- Moves sideways into a plastic tote's pocket, carries the tote by its rim and fixes its place lengthwise.
- Datum: the axis of the air cylinder that pushes it.
- Pocket: 165 mm wide, 13 deep, centred on the axis. The rim's underside lies 11.5 mm above the axis.
- Cylinder rod: 6 mm, with an M3 thread in its end, 15 mm stroke. Fully out, its end stands 1 mm inside the tote's side.
- Two 8 mm guide rods (ISO 2338 pins, unhardened), 60 mm either side of the axis, are to be held in this part and take the weight.
- Pulled back, it travels over a bar whose top lies 12.5 mm below the axis.
- The tote may stand up to 5 mm off its place.
- Load: 100 N down, if two of four carry a full tote.
- 40 a year.

Two jobs shape it: catch a tote that stands 5 mm off, then hold it closely. The body is 163 mm wide, which leaves 1 mm a side in the pocket. Over its last 7 mm the ends taper in by 5 mm each, so the tip still enters with the tote 6 mm off and then draws it into place.

It is 10 mm deep. Fully out it reaches 11 mm into the pocket, 2 mm short of the floor; the 15 mm stroke pulls it 4 mm clear of the tote.

The top face lies 11.5 mm above the axis, where the rim rests. With 20 mm of height, the underside clears the bar by 4 mm.

Milled 6061 bar is ample for 100 N. Two reamed holes, 0.02 mm under 8, grip the guide rods over the full 10 mm. An M3 screw from the tip holds the cylinder's rod, its head in a 5 mm deep counterbore, clear of the tote.

The part in build123d (millimetres):

```python
"""Locating hook. It fills the tote's rear pocket to 1 mm a side.

The z axis is the air cylinder's, from the end of its rod toward the tote; y is up.
"""

from types import SimpleNamespace as Sizes
from build123d import *

CLEAR = {2: 2.4, 2.5: 2.9, 3: 3.4, 4: 4.5, 5: 5.5, 6: 6.6, 8: 9, 10: 11, 12: 13.5, 16: 17.5}
PRESS = 0.02  # interference of pressed seats


def row(count, pitch, middle=0):
    return [middle + (k - (count - 1) / 2) * pitch for k in range(count)]


def grid(us, vs):
    return [(u, v) for u in us for v in vs]


def both(value):
    return [value, -value]


CENTRE = [(0, 0)]
GUIDE_15 = Sizes(w=15, h=15, length=876, holes=row(15, 60), m=4, sink=(7.5, 5.3), block=(34, 61, 28), under=4.5, bolts=grid(both(13), both(13)), deep=5)
FORK_RANGE = [-724, 0]
FORK_RAIL_X, FORK_RAIL_Y = 186, 277
FORK_BEAM = Sizes(x0=-305, x1=637, inner=230, w=100, h=65, wall=5)
FORK_RAIL_Z = FORK_BEAM.h - GUIDE_15.h  # the rail lies flush in the beam
FORK_BLOCKS_X = row(2, 64, FORK_RAIL_X - sum(FORK_RANGE) / 2)
BLOCK_SADDLE = Sizes(x=sum(FORK_BLOCKS_X) / 2, length=110, t=11, groove=(10, 5), screws=grid(FORK_BLOCKS_X, row(2, 16, FORK_RAIL_Y)))
STAGE = Sizes(x0=315, x1=925, outer=296, bottom=67, top=137, bevel=(19, 24), bar_t=10)
BLOCK_TOP = FORK_RAIL_Z + GUIDE_15.block[2]
STAGE_BAR_Z = BLOCK_TOP + BLOCK_SADDLE.t
BAR_TOP = STAGE_BAR_Z + STAGE.bar_t
TOTE = Sizes(x=702, z=26, length=720, w=450, h=120, rim=23, pocket=13)
TOTE_POCKETS, TOTE_RIB = (175, 130), 10  # pitch along the sides and the ends
HOOK = Sizes(widths=(TOTE_POCKETS[0] - TOTE_RIB - 2, 84), rods=(60, 30), reach=10, h=20, taper=(5, 7), sink=(6.5, 5), rod=(8, 50))  # rear and front
HOOK_CYLINDER = Sizes(w=25, y0=242.5, y1=279.5, bore=12, rod=6, nose=3.5, caps=(7, 3), bolts=15.5, sink=(6.5, 3.5), ports=(250, 274.5), groove=10.8)  # compact cylinder, as CDQSB12-15D
HOOK_Z, HOOK_TOP = BAR_TOP + HOOK_CYLINDER.w / 2, TOTE.z + TOTE.h - TOTE.rim
CUT = Mode.SUBTRACT
WAY = {"+x": (1, 0, 0), "-x": (-1, 0, 0), "+y": (0, 1, 0), "-y": (0, -1, 0), "+z": (0, 0, 1), "-z": (0, 0, -1)}
UNDER_FACE = (Align.CENTER, Align.CENTER, Align.MAX)


def across(axis, level):
    """The sketch plane square to an axis; its u and v are the other two axes, in the order x, y, z."""
    return {"x": Plane.YZ.offset(level), "y": Plane.XZ.offset(-level), "z": Plane.XY.offset(level)}[axis]


def spots(side, level, points=CENTRE):
    """Places on the face that looks toward side, each with its z out of that face."""
    k = "xyz".index(side[1])
    return [Plane((*p[:k], level, *p[k:]), WAY["+y" if k == 0 else "+x"], WAY[side]).location for p in points]


def outline(corners):
    """A sketch through corners (u, v) or (u, v, radius)."""
    with BuildSketch() as sketch:
        area = sum(a[0] * b[1] - a[1] * b[0] for a, b in zip(corners, [*corners[1:], corners[0]]))
        Polygon(*[c[:2] for c in (corners if area > 0 else corners[::-1])], align=None)
        for u, v, radius in (c for c in corners if len(c) == 3 and c[2]):
            fillet(sketch.vertices().sort_by_distance((u, v, 0))[0], radius)
    return sketch.face()


def prism(sketch, axis, start, end, mode=Mode.ADD):
    extrude(across(axis, min(start, end)) * sketch, abs(end - start), dir=WAY["+" + axis], mode=mode)


def holes(side, level, points, d, depth, sink=None):
    """Holes into the face that looks toward side; sink is a counterbore's diameter and depth."""
    for size, deep in [(d, depth), sink] if sink else [(d, depth)]:
        with Locations(spots(side, level, points)):
            Cylinder(size / 2, deep, align=UNDER_FACE, mode=CUT)


def hook_outline(k):
    """Its tapered ends draw the tote's pocket onto it."""
    half, (aside, along) = HOOK.widths[k] / 2, HOOK.taper
    end = [(half, 0), (half, HOOK.reach - along), (half - aside, HOOK.reach)]
    return outline(end + [(-u, v) for u, v in end[::-1]])


k = 0

with BuildPart() as hook:
    prism(hook_outline(k), "y", HOOK_TOP - HOOK_Z - HOOK.h, HOOK_TOP - HOOK_Z)
    holes("+z", HOOK.reach, CENTRE, CLEAR[3], HOOK.reach, HOOK.sink)
    holes("+z", HOOK.reach, grid(both(HOOK.rods[k]), [0]), HOOK.rod[0] - PRESS, HOOK.reach)

result = hook.part
```
